A servo motor's encoder has a spindle in its own bearings. This part turns it with the motor's shaft, though the two axes never quite line up. The encoder resolves 262,144 steps a turn, so any backlash shows.

- Both shafts end in a tang 3 mm thick and 2.4 mm long. The motor's is 14 mm wide, the spindle's 8 mm, and they stand at right angles.
- The shoulders behind the tangs face each other 7.2 mm apart. That distance varies by about 0.1 mm as the motor warms.
- Nothing more than light friction may push the spindle along its axis.
- Clear space round it: 30 mm in diameter, but only 16 mm over the last 0.9 mm before the spindle's shoulder.
- It is assembled blind, by pushing the encoder on.
- Up to 3000 rpm, reversing, at about 95 °C; the torque is only the drag of two small bearings.
- 20,000 a year.

Two crossed tangs ask for the middle of an Oldham coupling: a disc with a slot in each face, at right angles, that slides sideways as the axes wander. The torque is tiny, so a resin can do it. PPSU keeps its shape at 95 °C and gives a little, which the fit relies on.

The slots' flanks are 2.97 mm apart and nip the 3 mm tangs by 0.03 mm. That removes the backlash. Moulding alone won't hold such a fit, so the flanks are milled afterwards.

The slider is 6.4 mm long in a 7.2 mm gap. The 0.4 mm at each end takes up the shaft's movement before anything pushes on the spindle. Slots 2.5 mm deep clear the 2.4 mm tangs even when the slider touches a shoulder, and leave a 1.4 mm web between them.

It is 14 mm across, as wide as the larger tang. Chamfers of 0.3 mm guide the tangs in when they can't be seen. The outside tapers both ways from the middle, where the mould parts.

CAD program (CadQuery, mm):

```python
"""Coupling slider. The middle of an Oldham coupling: a slot along x in the face toward the motor, at z = 0, and one along y in the face toward the spindle.

stock is what the mould leaves on each flank for milling; at 0 this is the finished part.
"""

import cadquery as cq

TANG_T = 3
SLIDER_D, SLIDER_L, SLIDER_SLOT, SLIDER_LEAD = 14, 6.4, 2.5, 0.3
SLIDER_GRIP = 0.03

stock = 0

r, flank = SLIDER_D / 2, (TANG_T - SLIDER_GRIP) / 2
half = [(flank + SLIDER_LEAD, 0), (flank - stock, SLIDER_LEAD + stock), (flank - stock, SLIDER_SLOT)]

slider = (
    cq.Workplane("XZ")
    .polyline([(0, 0), (r - 0.1, 0), (r, SLIDER_L / 2), (r - 0.1, SLIDER_L), (0, SLIDER_L)])
    .close()
    .revolve(360, (0, 0, 0), (0, 1, 0))
)
for end, way, plane in ((0, 1, "YZ"), (SLIDER_L, -1, "XZ")):
    slot = (
        cq.Workplane(plane)
        .polyline([(side * y, end + way * z) for side in (1, -1) for y, z in half[::side]])
        .close()
        .extrude(SLIDER_D, both=True)
    )
    slider = slider.cut(slot)

result = slider
```
